- Track wheel for a small robot; the same wheel serves as driver and as idler.
- Track: teeth 0.6 mm high, 1.1 mm wide at the foot and 0.65 mm at the tip, on a 58.2 mm circle, one every 360/88 degrees. Guide lugs run either side, 9 mm apart at the root.
- As driver: centred on a 7.95 mm pilot, 2 mm long, and held by two M4 screws on a 16 mm circle.
- As idler: two bearings, 8 mm outside and 3 mm wide, with 9.2 × 0.6 mm flanges, one from each side. A spacer holds them 9.4 mm apart over the outer flange faces. The wheel must not be clamped between them.
- Load: up to 33 N radially, 0.57 N m at stall.
- Indoor dust; taken apart often.
- 12,000 a year.

Cutting 88 grooves in each of 12,000 wheels would be slow. The teeth and spokes run straight through, so I extrude the whole section in 6063. Each wheel is then sawn, faced and bored.

The grooves are 0.65 mm deep, 1.3 mm wide at the mouth and 0.8 mm at the floor, which leaves the teeth about 0.1 mm a flank. Under them the rim is 2.45 mm thick. Eight 3 mm spokes carry it.

Four narrow windows end in 4.2 mm keyholes on the 16 mm circle, so the screw holes come with the extrusion. Two are used, at 570 / 16 = 36 N each.

The flanges leave 9.4 − 1.2 = 8.2 mm between them. A wheel 8 mm wide floats 0.2 mm there and runs 0.5 mm clear of each lug. One 8 mm H7 bore, chamfered 0.3 mm, fits both the pilot and the bearings.

The model, in CadQuery:

```python
"""Wheel."""

import math
import cadquery as cq

GRID = 8
HOLE = 4.2
WHEEL_D, WHEEL_W, WHEEL_CHAMFER = 58.2, 8, 0.3
TEETH = 88
GROOVE_DEPTH, GROOVE_MOUTH, GROOVE_FLOOR = 0.65, 1.3, 0.8
RIM_R, NAVE_R, SPOKE_W, SPOKE_ANGLE, WINDOW_R, NAVE_FILLET = 26, 7, 3, 18, 2.5, 1.5
BEARING_D = 8
WHEEL_BORE = BEARING_D  # H7: the bearings are pushed in by hand, and their flanges keep the wheel


def wheel_rim():
    """The corners of the toothed outline; a groove lies on the x axis."""
    tip, root = WHEEL_D / 2, WHEEL_D / 2 - GROOVE_DEPTH
    groove = [(tip, -GROOVE_MOUTH / 2), (root, -GROOVE_FLOOR / 2), (root, GROOVE_FLOOR / 2), (tip, GROOVE_MOUTH / 2)]
    corners = [(r, k * math.tau / TEETH + side / r) for k in range(TEETH) for r, side in groove]
    return [(r * math.cos(angle), r * math.sin(angle)) for r, angle in corners]


def from_axis(edge):
    """Distance of an upright edge from the wheel's axis."""
    return math.hypot(edge.Center().x, edge.Center().y)


def wheel_windows():
    """Eight windows between the spokes, as a tool to cut with."""
    windows = (
        cq.Workplane(origin=(0, 0, -WHEEL_W / 2))
        .circle(RIM_R)
        .circle(NAVE_R)
        .extrude(WHEEL_W)
        .rotate((0, 0, 0), (0, 0, 1), SPOKE_ANGLE)  # the seams fall within a spoke
    )
    for angle in (SPOKE_ANGLE, -SPOKE_ANGLE, 90 + SPOKE_ANGLE, 90 - SPOKE_ANGLE):
        spoke = cq.Workplane().box(WHEEL_D, SPOKE_W, WHEEL_W).rotate((0, 0, 0), (0, 0, 1), angle)
        windows = windows.cut(spoke)
    windows = windows.edges("|Z").filter(lambda e: from_axis(e) > RIM_R - 0.1).fillet(WINDOW_R)
    return (
        windows.edges("|Z")
        .filter(lambda e: from_axis(e) < NAVE_R + 0.1 and min(abs(e.Center().x), abs(e.Center().y)) > HOLE / 2)
        .fillet(NAVE_FILLET)
    )


# the four narrow windows end in keyholes for the hub's screws
keyholes = (
    cq.Workplane(origin=(0, 0, -WHEEL_W / 2))
    .polarArray(GRID, 0, 360, 4)
    .circle(HOLE / 2)
    .extrude(WHEEL_W)
)

result = (
    cq.Workplane(origin=(0, 0, -WHEEL_W / 2))
    .polyline(wheel_rim())
    .close()
    .extrude(WHEEL_W)
    .cut(wheel_windows())
    .cut(keyholes)
    .faces(">Z")
    .workplane(origin=(0, 0, 0))
    .hole(WHEEL_BORE)
    .edges("%CIRCLE")
    .filter(lambda e: e.IsClosed())
    .chamfer(WHEEL_CHAMFER)
)
```
